- Inside the swivelling nozzle of a pool robot, this part feels the jet. While water flows it must reach down and catch a fixed lug, which stops the nozzle's turn; without flow it must stand clear.
- Datum: the hinge line, level across the channel, 63 mm from the turning axis.
- Channel: 38 mm wide, floor 15 mm below the hinge, roof 12.5 mm above. Round seats of 3.3 mm pass through both side walls, which are 2 mm thick, and are split along the hinge line.
- Louvre: an arc 2 mm thick across the channel, 77.5 to 83.5 mm from the axis, with its underside level with the hinge line.
- A slot in the floor, 5.8 mm wide, runs from the hinge 17 mm toward the axis. Its end under the hinge stops the pawl 5° short of upright.
- Two rests on the floor, 4.5 mm high, stop the blade 25° off the vertical when it is pushed inward.
- Lugs: tops 18.5 mm below the hinge, track floor 22.5 mm below, 54 to 65 mm from the axis.
- Jet 1.3 m/s; the nozzle's swirl of 80 mN m comes to rest on the lug.
- It should be as clear as the nozzle. 50,000 a year.

Two arms at right angles do the job. A blade, 13.5 mm long and 1.8 mm thick, hangs in the jet; a pawl 21.4 mm long points toward the axis. When the jet lifts the blade almost level, the pawl turns down through the slot. Its tip then reaches 2.9 mm below the lugs' tops and clears the track by about 1 mm. The blade's outer corners then lie about 0.2 mm under the louvre.

The blade's moment outweighs the pawl's, so without flow the part settles with its blade about 28° off the vertical and its pawl above the channel's floor.

At 61 mm from the axis the swirl presses with 0.08 / 0.061 = 1.3 N. The pawl is 5 mm wide, so the slot's sides back it close above the lug and little bending reaches the hinge.

Pins of 3 mm drop into the split seats, and the blade has 0.4 mm at each side for sand. It is moulded in clear PC, parted through the hinge.

The model, in CadQuery:

```python
"""Vane. Origin on its hinge. The blade lies along -X and guards the nozzle; the jet lifts it and so dips the pawl, which points to -Z."""

import cadquery as cq

THIN = 2  # the channel's side walls, through which the pins pass
SAND_PLAY = 0.4
CHANNEL_W = 38
VANE_L = 13.5
VANE_T = 1.8
VANE_PIN_D = 3
PAWL_L, PAWL_W, PAWL_T = 21.4, 5, 2.8

span = CHANNEL_W - 2 * SAND_PLAY
pin_l = CHANNEL_W + 2 * THIN + 2

blade = cq.Workplane("XY").box(VANE_L, span, VANE_T).edges("|Z").fillet(1).translate((-VANE_L / 2, 0, 0))
hinge = cq.Workplane("XZ", origin=(0, span / 2, 0)).circle(VANE_PIN_D / 2 + 0.5).extrude(span)
pins = cq.Workplane("XZ", origin=(0, pin_l / 2, 0)).circle(VANE_PIN_D / 2).extrude(pin_l)
pawl = cq.Workplane("YX").rect(PAWL_W + 0.2, PAWL_T + 0.25).extrude(PAWL_L, taper=0.5)

result = blade.union(hinge).union(pins).union(pawl)
```
